A sewer robot's camera plugs onto this shaft, which turns it endlessly. Millimetres aft of the camera's rear face.

- Camera: a 30 mm bore, 7.7 deep; a 4 mm key pin, 14 sideways and 22 below the axis; two radial M4 lock screws at −4.
- Camera's plug: 12.44 across, enters the shaft's front as far as −3.5. Its O-ring, at −5.3, seals in the shaft's 12.5 bore.
- Electrical socket: 12.44 across, 7 long, ending at 3.5, with a D shank (7.5, flat at 2.9) behind it. The slip ring's 10.4 mm plug sits on that shank, and its 12.4 mm body enters from the rear up to 15.
- A seal for a 20 mm shaft at 3.5 to 7.5; a V-ring's lip runs on a face at 3.
- Bearings 17 x 26 x 5, starting at 8 and 19.
- Gear: 17 mm D bore, from 24 to 29.5, held by a circlip.
- Knocks of 120 N on the camera's front, 122 ahead.
- Sewage, grit; 200 a year.

Wires run through the middle, so the shaft is hollow, and I check what is left. At the front bearing it is 17 outside and 11 inside, with a section modulus of 398 mm³. A 120 N knock acts 132.5 mm ahead of that bearing's middle: 15.9 N m, or 40 MPa. Plain 316 is enough, and it stands sewage.

It is turned in one piece. A spigot of 29.96 centres the camera, a groove 4.1 wide takes the lock screws' tips, and a flange 64 across and 3 thick carries the key pin and the V-ring's lip. The 20 mm seal track is ground and hard-chromed, as grit would score bare 316.

A 2 mm web inside has a milled D hole for the socket's shank, so that socket and key stay in line. Behind it the bore is 11 for the plug, then 13 for the slip ring. A flat at the rear drives the gear.

CAD program (build123d, mm):

```python
"""Roll shaft. x points left, y aft and z up, from a point on the shaft's axis 77 mm ahead of the camera's rear face."""

from functools import cache
from build123d import *

X, Y, Z = Vector(1, 0, 0), Vector(0, 1, 0), Vector(0, 0, 1)
CUT = Mode.SUBTRACT
DOWN = (Align.CENTER, Align.CENTER, Align.MAX)
BEARING_W = 5
JOURNAL_FIT = 0.006
TIGHT = 0.02
GAP = 0.5
KEY_CORNER = 1.6  # of a milled D hole
FORK_REAR = 77
SPIGOT_D, SPIGOT_END, LOCK_Y, LOCK_R, CAMERA_KEY, CAMERA_PLUG_D = 30, 69.5, 73, 13.3, (14, -22), 12.5  # the camera plugs onto the roll shaft
CAMERA_SOCKET = (73.5, 80.5)
ROLL_WEB = 82.5
SOCKET_SHANK = (7.5, 2.9)
ROTOR_PLUG = (83, 90)
ROTOR_ROOM = 11
ROLL_FLAT = 7.7
ROLL_BEARINGS = (85, 96)
ROLL_CLIP = 106.5
CARRIER_FRONT = 111


def journal(d):
    """The radius of a shaft that grips a ring of bore d."""
    return (d + JOURNAL_FIT) / 2


def plan(z):
    """Sketch in (x, y), extrude upward."""
    return Plane.XY.offset(z)


def axial(y):
    """Sketch in (z, x), extrude aft."""
    return Plane((0, y, 0), Z, Y)


def on_y(y, spots):
    return [(x, y, z) for x, z in spots]


def facing(spots, out):
    """A place at each spot, its z along out and its x upward where it can be."""
    across = X if abs(out.Z) > 0.99 else Z - out * out.Z
    return [Location(Plane(spot, across, out)) for spot in spots]


def patch(u0, u1, v0, v1, r=0, mode=Mode.ADD):
    with Locations(((u0 + u1) / 2, (v0 + v1) / 2)):
        RectangleRounded(abs(u1 - u0), abs(v1 - v0), r, mode=mode) if r else Rectangle(abs(u1 - u0), abs(v1 - v0), mode=mode)


def outline(corners, mode=Mode.ADD):
    turn = sum(a[0] * b[1] - b[0] * a[1] for a, b in zip(corners, corners[1:] + corners[:1]))
    Polygon(*(corners if turn > 0 else corners[::-1]), align=None, mode=mode)


def broken(profile):
    """A turned profile (r, along); a third figure chamfers that corner."""
    corners = []
    for before, here, after in zip(profile[-1:] + profile, profile, profile[1:] + profile[:1]):
        at = Vector(*here[:2])
        steps = [(Vector(*other[:2]) - at).normalized() * here[2] for other in (before, after)] if len(here) > 2 else [Vector()]
        corners += [((at + step).X, (at + step).Y) for step in steps]
    return corners


def turned(profile, axis="Z", mode=Mode.ADD):
    plane, about = {"X": (Plane((0, 0, 0), Y, -Z), Axis.X), "Y": (Plane.XY, Axis.Y), "Z": (Plane.XZ, Axis.Z)}[axis]
    with BuildSketch(plane) as section:
        outline(broken(profile))
    revolve(section.sketch, about, mode=mode)


def holes(spots, out, *steps, lead=0):
    """Stepped holes (diameter, depth) into the face that looks along out, with a lead-in at the first step."""
    with Locations(*facing(spots, out)):
        for d, depth in steps:
            Cylinder(d / 2, depth, align=DOWN, mode=CUT)
        if lead:
            Cone(steps[0][0] / 2, steps[0][0] / 2 + lead, lead, align=DOWN, mode=CUT)


def flatted(d, flat, sides=(1,), corner=0, mode=Mode.ADD):
    """A round section with a flat on one or both sides of the sketch's first axis."""
    with BuildSketch() as section:
        Circle(d / 2)
        for s in sides:
            patch(s * flat, s * d, -d, d, mode=CUT)
        if corner:
            fillet(section.vertices(), corner)
    add(section.sketch, mode=mode)


ROLL_REAR, ROLL_ROOM = CARRIER_FRONT - GAP, ROLL_BEARINGS[1] + BEARING_W
ROLL_FLANGE = FORK_REAR + 3
ROLL_TRACK = (10, ROLL_FLANGE + 0.4, ROLL_BEARINGS[0])  # ground and hard-chromed
ROLL_SHAFT = [(CAMERA_PLUG_D / 2, SPIGOT_END, 0.5), (SPIGOT_D / 2 - 0.02, SPIGOT_END, 0.4), (SPIGOT_D / 2 - 0.02, LOCK_Y - 2.05), (LOCK_R, LOCK_Y - 2.05), (LOCK_R, LOCK_Y + 2.05),
              (SPIGOT_D / 2 - 0.02, LOCK_Y + 2.05), (SPIGOT_D / 2 - 0.02, FORK_REAR), (32, FORK_REAR, 0.4), (32, ROLL_FLANGE, 0.3), (ROLL_TRACK[0] + 0.4, ROLL_FLANGE), ROLL_TRACK[:2], (*ROLL_TRACK[::2], 0.3),
              (journal(17), ROLL_BEARINGS[0]), (journal(17), ROLL_ROOM), (8.5, ROLL_ROOM + 0.3), (8.5, ROLL_CLIP), (8.1, ROLL_CLIP), (8.1, ROLL_CLIP + 1.1), (8.5, ROLL_CLIP + 1.1), (8.5, 109, 0.4), (6.5, 109),
              (6.5, ROTOR_PLUG[1] + 0.5), (ROTOR_ROOM / 2, ROTOR_PLUG[1] + 0.5), (ROTOR_ROOM / 2, ROLL_WEB), (2.5, ROLL_WEB), (2.5, CAMERA_SOCKET[1]), (CAMERA_PLUG_D / 2, CAMERA_SOCKET[1])]


@cache
def make_roll_shaft():
    with BuildPart() as shaft:
        turned(ROLL_SHAFT, "Y")
        with BuildSketch(plan(ROLL_FLAT)):
            patch(-6, 6, ROLL_ROOM, ROLL_REAR)
        extrude(amount=2, mode=CUT)
        with BuildSketch(axial(CAMERA_SOCKET[1])):
            flatted(*SOCKET_SHANK, corner=KEY_CORNER)
        extrude(amount=ROLL_WEB - CAMERA_SOCKET[1], mode=CUT)
        holes(on_y(ROLL_FLANGE, [CAMERA_KEY]), Y, (4 - TIGHT, ROLL_FLANGE - FORK_REAR))
    return shaft.part


result = make_roll_shaft()
```
